- Sets the place of a motor's rotor bearings along a fixed 12 mm shaft.
- Datum: the flat face of the fixed stator mount. Its hole is 17.03 mm across. Inside that hole the shaft's 17 mm step ends 0.5 mm below the face, and must not be touched.
- The first bearing, 12 x 21 x 5, begins at 2.0 mm. Only its inner ring, about 14.9 mm across, stands still.
- Round it turns the rotor, at up to 1,630 rpm: a lip with an 18.5 mm hole, whose face is 0.8 mm above the datum.
- Load: up to 105 N along the shaft, passed from the mount to the bearings' inner rings when the wheel pushes outward.
- The bearings are held against the piece by a circlip, so its thickness decides their play.
- 400 a year.

The piece must reach from a seat wider than 17 mm to an inner ring under 15 mm, past a lip that turns 0.8 mm above the seat. A plain washer can't do that.

So it has two steps. A 20 mm flange, 0.5 mm thick, bears on the mount outside its hole and runs 0.3 mm clear of the rotor's lip. A 14.5 mm nose rises to 2.0 mm and touches only the still ring. The bore is 12.1 mm, free on the shaft.

The thin flange spans 1.27 mm from the nose to the seat's edge. 105 N round the nose is 2.3 N/mm, and bends it to 2.3 x 1.27 / (0.5² / 6) = 70 MPa, well under C45's yield.

It is turned and parted off, then ground to thickness, because that size sets the bearings' play.

The part in build123d (millimetres):

```python
"""Rotor spacer."""

from build123d import *

ROTOR_BEARING = (12, 21, 5)
ROTOR_BEARING_Z = -5
COLLAR_D = 20
MOUNT_RECESS_Z = -7


def outline(points):
    """A polygon's points in counter-clockwise order, whichever way round they run."""
    area = sum(a[0] * b[1] - b[0] * a[1] for a, b in zip(points, [*points[1:], points[0]]))
    return list(points) if area > 0 else list(points)[::-1]


def turned(profile):
    """A solid of revolution about z from points (diameter, z)."""
    with BuildPart(mode=Mode.PRIVATE) as body:
        with BuildSketch(Plane.XZ):
            Polygon(*outline([(d / 2, z) for d, z in profile]), align=None)
        revolve(axis=Axis.Z)
    return body.part


def rotor_spacer_profile():
    bore, nose, thickness = ROTOR_BEARING[0] + 0.1, ROTOR_BEARING[0] + 2.5, ROTOR_BEARING_Z - MOUNT_RECESS_Z
    return [(bore, 0), (COLLAR_D, 0), (COLLAR_D, 0.5), (nose, 0.5), (nose, thickness), (bore, thickness)]


with BuildPart() as spacer:
    add(turned(rotor_spacer_profile()))

result = spacer.part
```
